Vibration and handling must not loosen a plug's gland nut. Please design the sliding lock that holds it, worked by a thumb and never lost.

It runs in a guide on the grip, parallel to the plug's axis. Take the guide's front end as zero. The tunnel is 12.5 mm long and 11.4 mm wide, with 2.6 mm of height above the running face. The bridge over it is 1.6 mm thick and 10.5 mm long; its far end slopes down, and a lip 0.4 mm high covers the first 1 mm of its top.

The nut's face has 18 pockets, 12.4 mm wide, with room for a bolt 10 mm deep. Depending on the cable, that face stands anywhere from 12.5 to 20.5 mm from zero, and the lock must work at all of these. Drawn back, it must free the nut completely and stay back.

Mud and rain are usual. One per plug, 20,000 a year.

Bolt, spring and handle are one moulding in glass-filled polyamide, so there is no separate spring to fit or lose.

The bolt is 11 mm wide and 2.2 mm thick. It reaches 21.8 mm from the guide's front: 1.3 mm into a pocket with the nut at its farthest, and 9.3 mm at its nearest. Drawn back 9.5 mm, its end lies just inside the guide and the nut is free.

A 0.9 mm clip hangs from the head and runs over the bridge. Its barb drops behind the bridge when locked. Drawn back, it rubs on top, which holds the slide there, and then meets the lip. Crossing the lip at assembly lifts the barb 1.3 mm, a strain of 1.5 × 0.9 × 1.3 / 10.5² = 1.6 %.

A 0.6 mm rib across the head gives the thumb a hold. The whole profile is flat, so a two-plate mould opening sideways forms it without slides.

CAD program (CadQuery, mm):

```python
"""Nut slide. A rib across its head takes the thumb."""

import cadquery as cq

DRAFT = 0.6
PLAY, EDGE = 0.2, 0.5
NUT_STOP = 64.5
HEAD_H = 3.5
THUMB_RIB = 0.6
NUT_SLIDE_W = 11
NUT_GUIDE_Z = 77
NUT_CATCH, NUT_TRAVEL = 10.5, 9.5  # from head to barb; it locks the nut anywhere from slack to home
SLIDE_T, BRIDGE_T, LIP = 2.2, 1.6, 0.4  # the bolt runs under a bridge with a stop lip
CLIP_T, BARB_L, DETENT = 0.9, 1.8, 0.7  # a barbed clip runs over the bridge
BRIDGE_X = SLIDE_T + PLAY + BRIDGE_T
CLIP_X = BRIDGE_X + LIP + PLAY
NUT_GUIDE_L = NUT_GUIDE_Z - NUT_STOP
ROOT = 1.0  # the bolt and the clip run this far up into the head


def outline(*corners):
    """A closed sketch through (u, v)."""
    return cq.Sketch().polygon([*corners, corners[0]])


def half(sketch):
    """One half of the width, drafted from the middle plane."""
    return cq.Workplane("XZ").placeSketch(sketch).extrude(NUT_SLIDE_W / 2, taper=DRAFT)


length = NUT_GUIDE_L + NUT_TRAVEL - PLAY
barb, back = BRIDGE_X - PLAY - DETENT, CLIP_X + CLIP_T
tip = -NUT_CATCH - BARB_L

# A flat bolt, and a barbed spring clip that hangs from its head.
bolt = half(
    outline((0, -length), (SLIDE_T, -length), (SLIDE_T, ROOT), (0, ROOT))
    .vertices("<Y")
    .fillet(0.8)
)
neck = half(outline((0, 0), (back, 0), (back, ROOT), (0, ROOT)))
head = half(
    outline((0, PLAY), (back + THUMB_RIB, PLAY), (back + THUMB_RIB, 1.1), (1.5, HEAD_H), (0, HEAD_H))
    .vertices(">X and (not <Y)")
    .fillet(EDGE)
)
clip = half(outline((CLIP_X, tip), (back, tip), (back, ROOT), (CLIP_X, ROOT)))
catch = half(
    outline((barb, -NUT_CATCH), (barb, -NUT_CATCH - EDGE), (CLIP_X, tip), (back, tip), (back, -NUT_CATCH))
)

result = bolt.union(neck).union(head).union(clip).union(catch).mirror("XZ", union=True)
```
